Sheet covers protect the batteries along a carrier's flanks. Where two covers meet, they are screwed down to this part, which sits on the upper edge of a 6 mm steel frame plate. That edge falls outward at 11°.

Dimensions run down the slope from the rail's edge:
- the covers are 3 mm thick and meet above the middle of the frame plate;
- each has holes for M8 × 16 screws at 110 and 620 mm, 18 mm from that middle;
- the frame plate's sloping edge supports the part from 60 to 655 mm;
- a cover with its stiffeners weighs 13 kg, and a mechanic may lean on it with 1 kN;
- screws are undone from above, with the batteries in place below.

400 a year, in rain and salt.

With batteries underneath, nobody can hold a nut, so the threads belong in this part. An 8 mm S355 strip gives M8 a thread of one diameter. It is cut by laser, tapped at four places and welded along the frame plate's edge.

The strip is 60 mm wide, which leaves 12 mm of metal outside each screw's centre. A 16 mm screw passes the 3 mm cover and the strip and comes out 5 mm below. There it clears the 6 mm frame plate by 18 − 4 − 3 = 11 mm, which also leaves room for the weld.

It runs from 60 to 655 mm, so it backs the covers over nearly their whole joint and reaches 50 and 35 mm past the screws. The threads are masked when the frame is painted.

CAD program (FreeCAD, mm):

```python
"""Cradle cap."""

import FreeCAD as App
import Part
from FreeCAD import Vector

COVER_CAP = (60, 8)


def rectangle(u, v, radius, z):
    """A face at height z with rounded corners."""
    (u0, u1), (v0, v1) = u, v
    reach = radius * (1 - 0.5 ** 0.5)  # from a corner's sides to the middle of its arc

    def line(a, b):
        return Part.LineSegment(Vector(*a, z), Vector(*b, z)).toShape()

    def arc(a, b, c):
        return Part.Arc(Vector(*a, z), Vector(*b, z), Vector(*c, z)).toShape()

    return Part.Face(Part.Wire([
        line((u0 + radius, v0), (u1 - radius, v0)),
        arc((u1 - radius, v0), (u1 - reach, v0 + reach), (u1, v0 + radius)),
        line((u1, v0 + radius), (u1, v1 - radius)),
        arc((u1, v1 - radius), (u1 - reach, v1 - reach), (u1 - radius, v1)),
        line((u1 - radius, v1), (u0 + radius, v1)),
        arc((u0 + radius, v1), (u0 + reach, v1 - reach), (u0, v1 - radius)),
        line((u0, v1 - radius), (u0, v0 + radius)),
        arc((u0, v0 + radius), (u0 + reach, v0 + reach), (u0 + radius, v0)),
    ]))


CAP_REACH = (60, 655)
PACK_COVER_SCREWS = [(x, y) for x in (110, 620) for y in (-18, 18)]  # x down the slope from the rail's edge, y from the frame plate's middle

width, thickness = COVER_CAP

cap = rectangle(CAP_REACH, (-width / 2, width / 2), 5, -thickness).extrude(Vector(0, 0, thickness))
holes = [Part.makeCylinder(8 / 2, thickness, Vector(x, y, -thickness)) for x, y in PACK_COVER_SCREWS]

result = cap.cut(holes)
Part.show(result)
```
